At each end of a conveyor scale's fixed base, a tie joins the tops of two 50.8 mm square legs, whose centres lie 323.6 mm either side of the middle, and fits between two upright faces 698 mm apart. Measured inward from the legs' outer faces, it carries two M12 lifting studs at 21.65 mm, 240 mm either side of the middle, and two 25 mm square bumper posts at 14.45 mm, 325 mm either side; it also carries a 5 mm load-cell cable on four M4 clips 130 mm apart. Each stud may have to lift 51 kg (500 N), the posts stop the swaying weigh frame, whose brackets pass 22 mm above the legs' tops, and 400 ties a year go into dry, dusty halls.

Studs and bumper posts need a level shelf, and the span between the legs needs depth. An angle of 50.8 × 6.35 mm gives both. One flange lies on the legs' tops and the other hangs down over their outer faces, which also locates the tie for welding. A rolled angle has a root radius of about 7 mm in its inside corner, which the model includes, and the legs' square top edges would hold both flanges some 2 mm off. The legs' designer is therefore asked to round the outer top edge of each leg to 8 mm, before the tie is set on it. Turned upward, the hanging flange would stand in the way of the moving brackets, which clear the shelf by only 16 mm.

It is S235, sawn to 698 mm to fit between the uprights. The bumper posts stand wholly above the legs, which back the shelf when a sideways knock tries to tilt a post.

The stud holes are 13 mm, 28 mm from the heel, which leaves room for M12 nuts beside the hanging flange. They are drilled after the base is welded, so that weld shrinkage cannot shift the studs. Four M4 threads in the hanging flange, 26 mm below the top, keep the cable sheltered under the shelf.

The model, in CadQuery:

```python
"""Tie angle. z runs along it from its middle, x inward from its heel and y down from the shelf's top; the legs' outer faces lie at x = 6.35."""

import cadquery as cq

CHANNEL_W = 40
BASE_W = 778
WEB_Y = BASE_W / 2 - CHANNEL_W
ANGLE, ANGLE_T = 50.8, 6.35
ROOT_R = 7  # of the rolled angle; the legs' outer top edges must be rounded to 8 to sit in it
CROSS_CLIP_Y, CELL_CLIP_DROP = (195, 65, -65, -195), 26  # the cable clips' places along the tie, and their screws' depth below the shelf's top
STUD_HOLE = 13
STUD_FROM_HEEL = 28
STUD_Y = 240


def angle(size, t, root, length):
    """Along z about the origin, the heel on the axis."""
    return (
        cq.Workplane("XY")
        .lineTo(size, 0)
        .lineTo(size, t)
        .lineTo(t + root, t)
        .tangentArcPoint((-root, root))
        .lineTo(t, size)
        .lineTo(0, size)
        .close()
        .extrude(length / 2, both=True)
    )


tie = (
    angle(ANGLE, ANGLE_T, ROOT_R, 2 * WEB_Y)
    .copyWorkplane(cq.Workplane("XZ"))
    .pushPoints([(STUD_FROM_HEEL, s * STUD_Y) for s in (-1, 1)])
    .circle(STUD_HOLE / 2)
    .cutBlind(-ANGLE_T)
    .copyWorkplane(cq.Workplane("YZ"))
    .pushPoints([(CELL_CLIP_DROP, y) for y in CROSS_CLIP_Y])
    .circle(4 / 2)  # M4
    .cutBlind(ANGLE_T)
)

result = tie
```
